A gearmotor slides a robot's mop 50 mm out and back by a rack, and this pinion joins the two. Measure along the shaft from the motor's face. The shaft is 3 mm thick with a flat that leaves 2.5 mm, and ends at 7 mm. The acetal rack has module 0.8 and 20° teeth. It lies between 1.8 and 8.2 mm, with its pitch line 7.2 mm from the shaft's axis. A fixed wall at 8.6 mm keeps the pinion from creeping off. The motor gives 0.15 N m in use and 0.25 N m when it stalls at the end of each stroke. It runs dry. 300,000 a year.

A pitch radius of 7.2 mm at module 0.8 means 18 teeth. At stall each tooth may take 0.25/0.0072 = 35 N alone. Over about 6 mm of face, with a form factor of 0.2, that is 35/(6 x 0.8 x 0.2) = 36 MPa. PA6-GF30 carries this easily, holds the flat of the shaft without rounding out, and is a different plastic from the rack, which suits a dry mesh.

The pinion runs from 1.8 to 8 mm, so it covers all but 0.2 mm of the rack's width and stops 0.6 mm short of the wall. Its bore of 2.97 mm has a matching flat and presses on the shaft. Solid, the gear would be a thick lump that shrinks unevenly and spoils the teeth. A ring-shaped recess 4.2 mm deep leaves about 1.5 mm under the teeth and 1.7 mm round the shaft.

CAD program (CadQuery, mm):

```python
"""Rack pinion."""

import math
import cadquery as cq

DRAFT = 2
RACK_PINION = (18, 0.8)


def polar(r, angle):
    return r * math.cos(math.radians(angle)), r * math.sin(math.radians(angle))


def teeth(gear, shift, z):
    """Involute teeth of 20 degrees, one of them along x, with the backlash of moulded gears."""
    count, module = gear
    pitch = count * module / 2
    base, root, tip = pitch * math.cos(math.radians(20)), pitch - (1.25 - shift) * module, pitch + (0.95 + shift) * module
    involute = lambda r: math.tan(math.acos(base / r)) - math.acos(base / r)
    half = lambda r: math.degrees((math.pi / 2 + 2 * shift * math.tan(math.radians(20)) - 0.1) / count + involute(pitch) - involute(max(r, base)))
    at = lambda r, side, k: polar(r, 360 * k / count + side * half(r))
    start = max(root, base)
    middle = (start + tip) / 2
    profile = cq.Workplane("XY", origin=(0, 0, z)).moveTo(*at(root, -1, 0))
    for k in range(count):
        if k:
            profile = profile.lineTo(*at(root, -1, k))
        if start > root:
            profile = profile.lineTo(*at(start, -1, k))
        profile = (
            profile.threePointArc(at(middle, -1, k), at(tip, -1, k))
            .lineTo(*at(tip, 1, k))
            .threePointArc(at(middle, 1, k), at(start, 1, k))
        )
        if start > root:
            profile = profile.lineTo(*at(root, 1, k))
    return profile.close()


pinion = teeth(RACK_PINION, 0, 1.8).extrude(8 - 1.8)

# ring pocket, narrowing toward its floor
inset = (8 - 3.8) * math.tan(math.radians(DRAFT))
pocket = (
    cq.Workplane("XZ")
    .polyline([(6.4 / 2, 8), (9.4 / 2, 8), (9.4 / 2 - inset, 3.8), (6.4 / 2 + inset, 3.8)])
    .close()
    .revolve(360, (0, 0), (0, 1))
)

# 3 mm shaft with a flat
r = 2.97 / 2
flat = 2.47 - r
chord = math.sqrt(r**2 - flat**2)
bore = (
    cq.Workplane("XY", origin=(0, 0, 1.8))
    .moveTo(-chord, flat)
    .threePointArc((0, -r), (chord, flat))
    .close()
    .extrude(8 - 1.8)
)

result = pinion.cut(pocket).cut(bore)
```
